A suction fan turning at 21,000 rpm must not make a robot's plastic chassis hum. It hangs by four lugs, and each lug needs a soft ring below and above it; one design should serve both places.

At each lug a post of the chassis ends in a flat shoulder, 10.6 mm across. From this shoulder a stem rises 10.9 mm, 6.2 mm thick at its foot and 6.0 at its end. The lug is 7.5 mm thick, 11 mm wide, with a 6.8 mm hole, and floats on the stem. A screw with a 9.5 mm collar seats on the stem's end. That leaves 1.7 mm below the lug and 1.7 mm above it.

The vacuum draws the fan down with about 11 N, shared by the four lugs. The rings must stay lightly squeezed at all times, so that nothing rattles. With eight in a robot, we need 240,000 a year.

Flat rings in this number should cost next to nothing, so I cut them from natural rubber sheet on a steel-rule die. Natural rubber is soft and springy, which is what keeps a 350 Hz hum (21,000 / 60) out of the chassis.

The sheet is 2 mm thick. In a gap of 1.7 mm it is squeezed by 0.3 mm, or 15%, above and below the lug. The screw seats on the stem, so the squeeze doesn't depend on how hard it is driven.

The bore is 6.3 mm. It slips over the stem's 6.2 mm foot and stays centred. The outside is 12.4 mm, wider than both collar and shoulder, and much wider than the lug's 6.8 mm hole, so the ring can't slip into that hole.

The fan's pull adds 11 / 4 = 2.8 N a lug. Even on the ring between the 6.8 mm hole and the 9.5 mm collar, 35 mm², that is only 0.08 MPa.

The model, in CadQuery:

```python
"""Fan mount."""

import cadquery as cq

BOSS_D = 6.0
MOUNT_T = 2.0

outer = BOSS_D + 6.4
inner = BOSS_D + 0.3
thickness = MOUNT_T

ring = cq.Workplane("XY").circle(outer / 2).circle(inner / 2).extrude(thickness)

result = ring
```
